Design the lever that links a servo's shaft to a pushrod. Heights are from the top of the servo's boss, on the shaft's axis.
- Shaft: 25-tooth spline, 5.96 mm over the teeth and 5.4 mm at the roots, ending at 2.7 mm. The boss is fixed, so the lever must not rub on it.
- An M2.5 x 6 screw with a 5 mm head, 2.1 mm high, goes into the shaft's end and needs at least 5 mm of thread.
- Clevises have 1.2 mm pins and grip up to 2 mm. Users want radii of 6 and 11 mm and one between.
- Stall torque is 0.36 N m: 33 N at 11 mm, 60 N at 6 mm.
- Users must be able to set neutral by hand to within 2 degrees, and may cut off what they do not use.
- 30,000 a year; light weight matters.

Twenty-five teeth alone give steps of 14.4 degrees. Four arms at 90 degrees fall a quarter tooth apart, so choosing an arm as well gives steps of 3.6 degrees and neutral within 1.8.

It is injection moulded in PA6-GF30, light and easy to trim. The arms are 1.7 mm thick for the clevis, with 1.25 mm holes at 6, 8.5 and 11 mm. They widen toward the hub: with 33 N at the tip hole, bending there is about 236 N mm / 9.8 mm³ = 24 MPa.

The spline is moulded to the shaft's own outline without clearance, over 2.4 mm of height, of which the lead-ins leave about 2 mm to bear. Stall loads its teeth with roughly 127 N / 14 mm² = 9 MPa.

The hub's underside stays 0.3 mm above the boss. A 0.9 mm web rests on the shaft's end under the screw head, leaving 5.1 mm of thread engaged. A raised rim surrounds the head.

The part in CadQuery (millimetres):

```python
"""Horn. Z runs up the shaft's axis; the top of the servo's boss is at z = 29."""

from math import acos, cos, hypot, pi, sin, tan
import cadquery as cq

SPLINE_TEETH = 25
SPLINE_D = 5.96
SPLINE_ROOT = 5.4
SHAFT_END = 31.7
HUB_D, HUB_Z, ARM_Z, ARM_THICK = 7.6, 29.3, 30.8, 1.7
ARM_HOLES, ARM_HOLE_D = (6, 8.5, 11), 1.25
ARM_TIP, ARM_TIP_R, ARM_ROOT, ARM_BLEND = 11.1, 1.85, 3.45, 1.3
RIM_D, RIM_TOP, RIM_BORE, RIM_BLEND, HORN_SEAT, HORN_HOLE = 7.2, 33.3, 6, 0.2, 32.6, 2.7
RIB_R, RIB_WIDE = 4.5, 0.7


def level(z):
    return cq.Workplane("XY", origin=(0, 0, z))


def polar(r, angle):
    return r * cos(angle), r * sin(angle)


def spline_outline():
    """Vee teeth with lands at tip and root."""
    step = 2 * pi / SPLINE_TEETH
    tooth = [(SPLINE_ROOT, -0.4), (SPLINE_D, -0.12), (SPLINE_D, 0.12), (SPLINE_ROOT, 0.4)]
    return [polar(d / 2, (k + at) * step) for k in range(SPLINE_TEETH) for d, at in tooth]


arm_top = ARM_Z + ARM_THICK
slope = pi / 2 - acos((ARM_ROOT - ARM_TIP_R) / ARM_TIP)
x, y = ARM_TIP + ARM_TIP_R * sin(slope), ARM_TIP_R * cos(slope)
arm = (
    level(ARM_Z)
    .moveTo(0, -y - x * tan(slope))
    .lineTo(x, -y)
    .threePointArc((ARM_TIP + ARM_TIP_R, 0), (x, y))
    .lineTo(0, y + x * tan(slope))
    .close()
    .extrude(ARM_THICK)
)
horn = arm
for k in range(1, 4):
    horn = horn.union(arm.rotate((0, 0, 0), (0, 0, 1), 90 * k))
horn = (
    horn.edges("|Z")
    .filter(lambda e: hypot(e.Center().x, e.Center().y) < ARM_HOLES[0])
    .fillet(ARM_BLEND)
    .faces(">Z")
    .edges()
    .chamfer(0.1)
)
horn = horn.union(level(HUB_Z).circle(HUB_D / 2).extrude(ARM_Z - HUB_Z))
horn = horn.union(level(arm_top).circle(RIM_D / 2).extrude(RIM_TOP - arm_top))
horn = (
    horn.edges("%CIRCLE")
    .filter(lambda e: e.IsClosed() and e.Center().z > ARM_Z + 1)
    .fillet(RIM_BLEND)
)

# An index rib between each two arms
rib = (
    cq.Workplane("XZ")
    .polyline([(RIM_BORE / 2, arm_top), (RIB_R, arm_top), (RIB_R, arm_top + 0.25), (RIM_BORE / 2, RIM_TOP - 0.05)])
    .close()
    .extrude(RIB_WIDE / 2, both=True)
)
for k in range(4):
    horn = horn.union(rib.rotate((0, 0, 0), (0, 0, 1), 45 + 90 * k))

horn = horn.cut(level(HORN_SEAT).circle(RIM_BORE / 2 + 0.01).extrude(RIM_TOP - HORN_SEAT))
horn = horn.cut(level(HUB_Z).circle(HORN_HOLE / 2).extrude(RIM_TOP - HUB_Z))
lead_in = cq.Solid.makeCone(SPLINE_D / 2 + 0.05, SPLINE_ROOT / 2 - 0.05, 0.4, pnt=cq.Vector(0, 0, HUB_Z))
horn = horn.cut(cq.Workplane(obj=lead_in))
horn = horn.cut(level(HUB_Z).polyline(spline_outline()).close().extrude(SHAFT_END - HUB_Z))
for r in ARM_HOLES:
    horn = horn.cut(level(ARM_Z).polarArray(r, 0, 360, 4).circle(ARM_HOLE_D / 2).extrude(ARM_THICK))

result = horn
```
